- Brings vacuum or a puff of air from a fixed tube into the open top of a turning, sliding hollow shaft.
- Datum: the top face of an 8 mm motor. Its boss is 6 mm across and 2 mm high, true to the shaft.
- The shaft is 3 mm across and ends 5 mm above the datum. It turns at 600 rpm and rises by up to 2 mm.
- The tube arrives from the side on a barb with a 2.04 mm shank.
- Pressure runs from -850 to +200 mbar. A small steady leak is allowed, but drag on the shaft is not.
- Nothing may stand out beyond the motor's 8 mm, the barb aside.
- 24,000 a year.

No drag means no rubbing seal, so a narrow gap has to do. The bore is 3.05 mm on a 3 mm shaft, 0.025 mm a side, and overlaps it by 3 mm at rest.

Such a gap works only if it is true to the shaft. The sleeve is moulded in PPS-GF40 with stock inside. The 6.02 mm pilot for the boss and the gap bore are then cut in one chucking. At 24,000 a year the mould pays, and only these two fits need cutting.

The gap bore ends 7.3 mm up, just above the raised shaft. The side port is centred at 8.3 mm, so its lower edge stays 0.25 mm clear of the shaft's top. A slide in the mould forms its 2.1 mm hole. The outside narrows from 8 to about 6.4 mm, and the roof is 1.1 mm thick.

CAD program (build123d, mm):

```python
"""Air sleeve. Pilot and gap seal are cut in one chucking, so that the motor's boss centres the seal on the shaft.

The datum, the motor's top face, lies at z = 46; z points up, out of the motor.
"""

from collections import namedtuple
from math import acos, sin, tan
from build123d import *

NOZZLE_GIVE = 2
DP_D, DP_SHAFT_D, DP_SHAFT_Z, DP_TOP, DP_BOSS_D = 8, 3, (13.5, 51), 46, 6  # hollow-shaft motor
SLEEVE_TOP = 56.5
SLEEVE_PORT_Z = 54.3
BARB_SHANK_D = 2.04
PITCH = {1.6: 0.35, 2: 0.4, 2.5: 0.45, 3: 0.5, 4: 0.7, 5: 0.8, 13.157: 1.337}
X = Vector(1, 0, 0)
Z = Vector(0, 0, 1)
Bore = namedtuple("Bore", "at along d depth kind through sink", defaults=(0,))


def flat_bottomed(at, along, d, depth):
    return Bore(Vector(at), Vector(along), d, depth, "flat", False)


def pilot(hole):
    """Diameter and full depth of the drill that goes ahead of a tap or reamer."""
    if hole.kind == "tap":
        return round((hole.d - PITCH[hole.d]) * 20) / 20, hole.depth + (0 if hole.through else 2 * PITCH[hole.d])
    if hole.kind == "ream":
        return hole.d - 0.2, hole.depth + (0 if hole.through else 0.6)
    return hole.d, hole.depth


def outline(*corners):
    """A face through corners (x, y), or (x, y, radius) where they are rounded."""
    points, spans = [Vector(c[0], c[1]) for c in corners], []
    for k, corner in enumerate(corners):
        here = points[k]
        if len(corner) < 3 or not corner[2]:
            spans.append((here, None, here))
            continue
        back, on = (points[k - 1] - here).normalized(), (points[(k + 1) % len(points)] - here).normalized()
        half = acos(back.dot(on)) / 2
        reach, crown = corner[2] / tan(half), corner[2] / sin(half) - corner[2]
        spans.append((here + back * reach, here + (back + on).normalized() * crown, here + on * reach))
    edges = []
    for (start, crown, end), after in zip(spans, spans[1:] + spans[:1]):
        if crown is not None:
            edges.append(Edge.make_three_point_arc(start, crown, end))
        if (after[0] - end).length > 1e-6:
            edges.append(Edge.make_line(end, after[0]))
    face = Face(Wire(edges))
    return face if face.normal_at().Z > 0 else -face


def turn(profile, mode=Mode.ADD):
    """Revolves corners (radius, height) about z."""
    revolve(Plane.XZ * outline(*profile), Axis.Z, mode=mode)


def ring(inner, outer, low, high):
    return [(inner, low), (outer, low), (outer, high), (inner, high)]


def bore_shape(hole):
    """A hole as the tools leave it; a blind one ends in the drill's point."""
    d, depth = pilot(hole)
    mouth = [(hole.d / 2 + hole.sink + 0.01, -0.01), (hole.d / 2, hole.sink)] if hole.sink else [(hole.d / 2, -0.01)]
    profile = [(0, -0.01), *mouth, (hole.d / 2, hole.depth)]
    if hole.through or hole.kind == "flat":
        profile += [(0, hole.depth)]
    else:
        profile += [(d / 2, hole.depth), (d / 2, depth)] * (depth > hole.depth) + [(0, depth + 0.3 * d)]
    return Plane(hole.at, z_dir=hole.along) * Solid.revolve(Plane.XZ * outline(*profile), 360, Axis.Z)


def drill(holes):
    add([bore_shape(hole) for hole in holes], mode=Mode.SUBTRACT)


BORING_STOCK = 0.1
SLEEVE_NECK, SLEEVE_WAIST_R, SLEEVE_PILOT_D = DP_TOP + 2, 3.2, DP_BOSS_D + 0.02
AIR_SLEEVE = [
    (DP_BOSS_D / 2 - BORING_STOCK, DP_TOP), (DP_D / 2, DP_TOP), (DP_D / 2 - 0.1, SLEEVE_NECK + 0.5), (SLEEVE_WAIST_R + 0.05, SLEEVE_NECK + 1.5), (SLEEVE_WAIST_R - 0.05, SLEEVE_TOP, 0.5), (0, SLEEVE_TOP),
    (0, SLEEVE_TOP - 1.1), (DP_SHAFT_D / 2 - 0.1, SLEEVE_TOP - 1.1), (DP_SHAFT_D / 2 - 0.05, SLEEVE_NECK), (DP_BOSS_D / 2 - BORING_STOCK, SLEEVE_NECK)]
SLEEVE_GAP_SEAL = flat_bottomed((0, 0, SLEEVE_NECK), Z, DP_SHAFT_D + 0.05, DP_SHAFT_Z[1] + NOZZLE_GIVE + 0.3 - SLEEVE_NECK)  # leaks about 0.8 l/min, of the 7 that a venturi draws
SLEEVE_PORT = flat_bottomed((-4, 0, SLEEVE_PORT_Z), X, BARB_SHANK_D + 0.06, 4)


def sleeve_moulding():
    with BuildPart() as moulding:
        turn(AIR_SLEEVE)
        drill([SLEEVE_PORT])
    return moulding.part


with BuildPart() as sleeve:
    add(sleeve_moulding())
    turn(ring(0, SLEEVE_PILOT_D / 2, DP_TOP, SLEEVE_NECK), Mode.SUBTRACT)
    drill([SLEEVE_GAP_SEAL])

result = sleeve.part
```
